A light robot car for schools needs tyres that grip smooth floors and carpet. They are fitted by hand, without glue.

1. Rolling diameter: 67 mm, because it sets the car's deck level.
2. Rim: barrel 51 mm in diameter and 22.4 mm wide, between two lips 53 mm in diameter and 1.3 mm wide.
3. The car's deck edge is 15.5 mm inboard of the wheel's middle plane.
4. Normal load about 3 N, so the tyre must be soft enough to give a little. A hand may add 25 N.
5. Drive torque up to 0.08 N·m must not turn the tyre on its rim.
6. Dry, indoor use.
7. Quantity: 100,000 a year.

With only 3 N on the wheel, a solid tyre would hardly flatten. This one is hollow, with a 1.3 mm wall, so it gives under light load. Natural rubber provides the grip. It also stretches enough to be stripped off the mould core through the opening between the beads.

Each bead is 2 mm wide and moulded to a bore of 49.5 mm. On the 51 mm barrel it stretches by 3% and grips by its own tension, with an estimated 0.3 N·m against the 0.08 N·m of drive. That replaces glue, and is to be tested. Rebates 53 mm in diameter take the rim's lips.

The tyre is 26 mm wide, so its side stays 2.5 mm from the deck edge. The tread is 0.7 mm deep and repeats 24 times round: two slanted blocks in the middle and a shoulder block at each side. The crown is curved and the shoulders are rounded, which eases turning on the spot. Four mould segments form the tread and draw outward.

CAD program (FreeCAD, mm):

```python
"""Tyre."""

from math import asin, cos, pi, sin

import FreeCAD as App
import Part
from FreeCAD import Vector

SIDES = (-1, 1)
TYRE_D, TYRE_W, TYRE_WALL = 67, 26, 1.3
TYRE_SHOULDER_R = 3.5
BEAD_W, BEAD_STRETCH = 2, 1.5  # the beads are moulded 3% smaller than the barrel, and grip it with 0.3 N m
TREAD_COUNT, TREAD_DEPTH = 24, 0.7
CHEVRON_FROM, CHEVRON_TO, CHEVRON_L, CHEVRON_SWEEP = 0.9, 5.6, 5.8, 2.8
SHOULDER_BLOCK_FROM, SHOULDER_BLOCK_TO, SHOULDER_BLOCK_L = 7, 12, 6.2
RIM_D = 53
RIM_W = 25
LIP_W = 1.3
BARREL_D = 51

ORIGIN, Z_AXIS = Vector(0, 0, 0), Vector(0, 0, 1)


def tyre_section(inset, foot):
    """The tyre's outline, with a spherical crown, at a depth under its tread; it is filled down to the radius foot."""
    top, side = TYRE_D / 2 - inset, TYRE_W / 2 - max(0, inset - TREAD_DEPTH)
    r = TYRE_SHOULDER_R - inset
    # The shoulder's arc touches the crown at the angle spread, and the side straight above its centre
    spread = asin((side - r) / (top - r))
    x, z = (top - r) * cos(spread), side - r
    middle = (spread + pi / 2) / 2

    def shoulder(s):
        return Part.Arc(
            Vector(top * cos(spread), 0, s * top * sin(spread)),
            Vector(x + r * cos(middle), 0, s * (z + r * sin(middle))),
            Vector(x, 0, s * side),
        ).toShape()

    crown = Part.Arc(
        Vector(top * cos(spread), 0, -top * sin(spread)),
        Vector(top, 0, 0),
        Vector(top * cos(spread), 0, top * sin(spread)),
    ).toShape()
    sides = [
        Part.makeLine(Vector(x, 0, side), Vector(foot, 0, side)),
        Part.makeLine(Vector(foot, 0, side), Vector(foot, 0, -side)),
        Part.makeLine(Vector(foot, 0, -side), Vector(x, 0, -side)),
    ]
    return Part.Face(Part.Wire([crown, shoulder(1)] + sides + [shoulder(-1)]))


def tread_blocks():
    """One pitch of the tread: two chevron blocks between two shoulder blocks."""
    root = RIM_D / 2 + TYRE_WALL  # the blocks are rooted in the tyre's wall
    envelope = tyre_section(0, RIM_D / 2).rotated(ORIGIN, Z_AXIS, -45).revolve(ORIGIN, Z_AXIS, 90)
    blocks = []
    for s in SIDES:
        near, far = -CHEVRON_L / 2, CHEVRON_SWEEP - CHEVRON_L / 2
        corners = [
            Vector(root, near, s * CHEVRON_FROM),
            Vector(root, near + CHEVRON_L, s * CHEVRON_FROM),
            Vector(root, far + CHEVRON_L, s * CHEVRON_TO),
            Vector(root, far, s * CHEVRON_TO),
        ]
        chevron = Part.Face(Part.makePolygon(corners + corners[:1])).extrude(Vector(TYRE_D, 0, 0))
        shoulder_block = Part.makeBox(
            TYRE_D,
            SHOULDER_BLOCK_L,
            SHOULDER_BLOCK_TO - SHOULDER_BLOCK_FROM,
            Vector(root, -SHOULDER_BLOCK_L / 2, min(s * SHOULDER_BLOCK_FROM, s * SHOULDER_BLOCK_TO)),
        )
        for block in (chevron, shoulder_block):
            blocks += block.common(envelope).Solids
    return blocks


def tyre_hollow():
    """The room inside the tyre, open between its beads"""
    bead = RIM_W / 2 - LIP_W - BEAD_W
    room = tyre_section(TREAD_DEPTH + TYRE_WALL, RIM_D / 2 + TYRE_WALL).revolve(ORIGIN, Z_AXIS, 360)
    return room.fuse(Part.makeCylinder(RIM_D / 2 + TYRE_WALL, 2 * bead, Vector(0, 0, -bead)))


seat = RIM_W / 2 - LIP_W
tyre = tyre_section(TREAD_DEPTH, (BARREL_D - BEAD_STRETCH) / 2).revolve(ORIGIN, Z_AXIS, 360)
# Rebates for the rim's lips
for s in SIDES:
    tyre = tyre.cut(Part.makeCylinder(RIM_D / 2, TYRE_W, Vector(0, 0, s * seat), Vector(0, 0, s)))
pitch = tread_blocks()
tread = [block.rotated(ORIGIN, Z_AXIS, i * 360 / TREAD_COUNT) for i in range(TREAD_COUNT) for block in pitch]
tyre = tyre.multiFuse(tread)
tyre = tyre.cut(tyre_hollow())

result = tyre
Part.show(result)
```
